For a blown-fuse lamp drawing under 1 mA, this part joins a circuit board to the lower end cap of a 22.2 mm fuse. Taking the rear face of the board at its 1.5 mm solder hole as datum, the cap's surface is 17 mm behind, and the cap begins 22 mm below and ends 38 mm below. Between them the only way down is a groove in a plastic sleeve, 3.6 mm wide, open towards the fuse. Its front wall leans slightly: it is 15.4 mm behind the datum at the foot, 30.7 mm below the hole, and 15.2 mm behind it at the top edge, 11.7 mm below the hole. The board is 1.2 mm thick. Fuses slide down past the part and are drawn up again, at up to 105 °C; the yearly need is 100,000.

The cap is far below the board, so the contact is a long leaf: phosphor bronze strip 3 x 0.4 mm, stamped, bent and tinned.

From the board it goes 4.6 mm straight back, slopes down into the groove and then follows it as a nearly upright stem, clear of the fuse. At the top of the stem it rests on the top edge of the groove's front wall. The wall supports it from the start when a fuse pushes it forward, so that mainly the part below acts as the spring. A fuse pushes the crown about 0.5 mm forward, and the leaf presses with about 0.6 N (1.2 N/mm x 0.5 mm). With the top of the stem only 0.2 mm short of the wall, the wall would come too late: only a third of the crown's movement reaches the top of the stem, which would barely meet the wall. The whole leaf would then act as the spring and press with only about 0.1 N (0.18 N/mm x 0.5 mm).

The crown touches the cap 24.7 mm below the hole, about 2.5 mm inside the cap's upper edge. Above the crown the strip slopes in gently, so a fuse coming down pushes it aside; below it the end turns away, so nothing catches on the way up.

A pin 1.2 mm wide and 2 mm long enters the board, and its shoulders stop on the rear face.

The model, in CadQuery:

```python
"""Lower contact.

X runs back towards the fuse, Y up and Z across the strip. The brief's datum,
the board's rear face at the hole, lies at X = BOARD_Y (-58.6), Y = LOWER_PAD (67.15).
"""

import cadquery as cq

LINK_D = 22.2
LINK_Y = -30.5
BORE_D = 22.6
ROOF_Z = 85
BOARD_H = 20.5
BOARD_Y = -58.6
PAD_PITCH = 15
BOARD_Z = ROOF_Z - 0.1 - BOARD_H / 2
LEAF_W, LEAF_R, LEAF_PIN, LEAF_PIN_L = 3, 1, 1.2, 2
LOWER_LEAF_T = 0.4
PIN_Y, TOUCH_Y = BOARD_Y - LEAF_PIN_L, LINK_Y - LINK_D / 2 + 0.4
LOWER_PAD = BOARD_Z - PAD_PITCH / 2
STEM_Y = LINK_Y - BORE_D / 2 - 1
# the third corner puts the top of the stem against the groove's front wall
LOWER_LEAF = ([(PIN_Y, LOWER_PAD), (-54, LOWER_PAD), (STEM_Y - 0.5, 57), (STEM_Y + 0.4, 45.5), (TOUCH_Y, 42.5), (TOUCH_Y - 1, 40.5)], [LEAF_R] * 4, LOWER_LEAF_T, LEAF_W)


def strip(corners, radii, thickness, width):
    points = [cq.Vector(x, y, 0) for x, y in corners]
    normals = [cq.Vector(a.y - b.y, b.x - a.x, 0).normalized() for a, b in zip(points, points[1:])]

    # mitred outline, half the thickness to each side of the centre line
    shifts = [
        (m + n) * (thickness / 2 / (1 + m.dot(n)))
        for m, n in zip(normals[:1] + normals, normals + normals[-1:])
    ]
    left = [p + s for p, s in zip(points, shifts)]
    right = [p - s for p, s in zip(points, shifts)]
    outline = [(p.x, p.y) for p in left + right[::-1]]
    bent = cq.Workplane("XY").polyline(outline).close().extrude(width / 2, both=True)

    # bends: radius r on the inside, r + thickness on the outside
    for i, r in enumerate(radii):
        turns_left = normals[i].cross(normals[i + 1]).z > 0
        inner, outer = (left, right) if turns_left else (right, left)
        for corner, radius in ((inner[i + 1], r), (outer[i + 1], r + thickness)):
            bent = bent.edges(cq.selectors.NearestToPointSelector(corner.toTuple())).fillet(radius)
    return bent


form = LOWER_LEAF

# solder pin
pin_sides = (
    cq.Workplane("XY")
    .pushPoints([(*form[0][0], edge) for edge in (-LEAF_W / 2, LEAF_W / 2)])
    .box(2 * LEAF_PIN_L, 1, LEAF_W - LEAF_PIN)
)

result = strip(*form).cut(pin_sides)
```
